- Carries a small magnet round with an actuator's shaft, so that switches in the housing can tell where it stands.
- Datum: the shaft's axis and the housing's end floor; heights run away from the floor.
- Shaft: 8 mm steel, ending at height 7.9. From 0.4 up it has a flat, 3.3 from the axis.
- Magnet: 4 across, 3 thick, its axis parallel to the shaft, 9.8 from it on the side opposite the flat.
- Room: a cap of 14.0 inside radius at height 4.6, narrowing to 13.3 at 9.2, where it closes.
- Motion: up to 100° in under 0.1 s, with hard stops. The lever must not slip, and its angle must be repeatable after removal.
- The field must not be disturbed. 5 to 60 °C.
- 1,500 a year.

Resin leaves the magnet's field alone and weighs little at a hard stop. I mould the lever in glass-filled PBT, which also holds a hot-set thread insert.

The bore is D-shaped, 8.2 across, so the shaft's flat sets the angle each time. An M3 set screw in a brass insert then presses on that flat and takes up the play. A pad on the hub, reaching 7.7 from the axis, gives the 4 mm insert enough depth. Its hole is drilled after moulding, because a side core in the mould isn't worth its cost at 1,500 a year.

The hub is 8 high. The arm is only 4.2 high and 7.4 wide, and ends 13.5 from the axis, inside the cap. Its magnet pocket is 4.2 across and 3 deep, for glue, with 1.2 mm of floor. Draft lets the outside and the bore leave the mould.

The part in CadQuery (millimetres):

```python
"""Magnet lever. Z = 0 is its underside, 0.4 above the housing's end floor, and Z points away from that floor."""

import math
import cadquery as cq

MOULDED_PLAY = 0.2

DRAFT = 0.6
SHAFT_D = 8
REAR_FLAT = 3.3
MAGNET_HUB_D, MAGNET_HUB_H, MAGNET_ARM_W, MAGNET_ARM_H, MAGNET_R = 13, 8, 7.4, 4.2, 9.8
SWITCH_MAGNET_D = 4
SWITCH_MAGNET_H = 3
MAGNET_SCREW_Z = 4.2
MAGNET_PAD_X = 7.7
MAGNET_PAD_W = 8
INSERT_D = 4
INSERT_L = 4


def shaft_hole():
    """It fits at the top, and opens downward."""
    r, flat = (SHAFT_D + MOULDED_PLAY) / 2, REAR_FLAT + MOULDED_PLAY / 2
    y = math.sqrt(r**2 - flat**2)
    growth = MAGNET_HUB_H * math.tan(math.radians(DRAFT))
    low_r, low_flat = r + growth, flat + growth
    low_y = math.sqrt(low_r**2 - low_flat**2)
    return (
        cq.Workplane("XY")
        .moveTo(low_flat, low_y)
        .threePointArc((-low_r, 0), (low_flat, -low_y))
        .close()
        .workplane(offset=MAGNET_HUB_H)
        .moveTo(flat, y)
        .threePointArc((-r, 0), (flat, -y))
        .close()
        .loft(combine=True)
    )


def magnet_lever_moulding():
    hub = cq.Workplane("XY").circle(MAGNET_HUB_D / 2).extrude(MAGNET_HUB_H, taper=1)
    pad_outline = (
        cq.Sketch()
        .push([(MAGNET_PAD_X / 2, 0)])
        .rect(MAGNET_PAD_X, MAGNET_PAD_W)
        .reset()
        .vertices()
        .fillet(1.5)
    )
    pad = cq.Workplane("XY").placeSketch(pad_outline).extrude(MAGNET_HUB_H, taper=1)
    arm = (
        cq.Workplane("XY")
        .center(-MAGNET_R / 2, 0)
        .slot2D(MAGNET_R + MAGNET_ARM_W, MAGNET_ARM_W)
        .extrude(MAGNET_ARM_H, taper=DRAFT)
    )
    switch_magnet = (
        cq.Workplane("XY", origin=(-MAGNET_R, 0, MAGNET_ARM_H))
        .circle((SWITCH_MAGNET_D + MOULDED_PLAY) / 2)
        .extrude(-SWITCH_MAGNET_H)
    )
    return hub.union(pad).union(arm).cut(shaft_hole()).cut(switch_magnet)


# The insert's hole runs out into the shaft hole.
insert_hole = (
    cq.Workplane("YZ", origin=(MAGNET_PAD_X, 0, MAGNET_SCREW_Z))
    .circle(INSERT_D / 2)
    .extrude(-(INSERT_L + 1))
)

result = magnet_lever_moulding().cut(insert_hole)
```
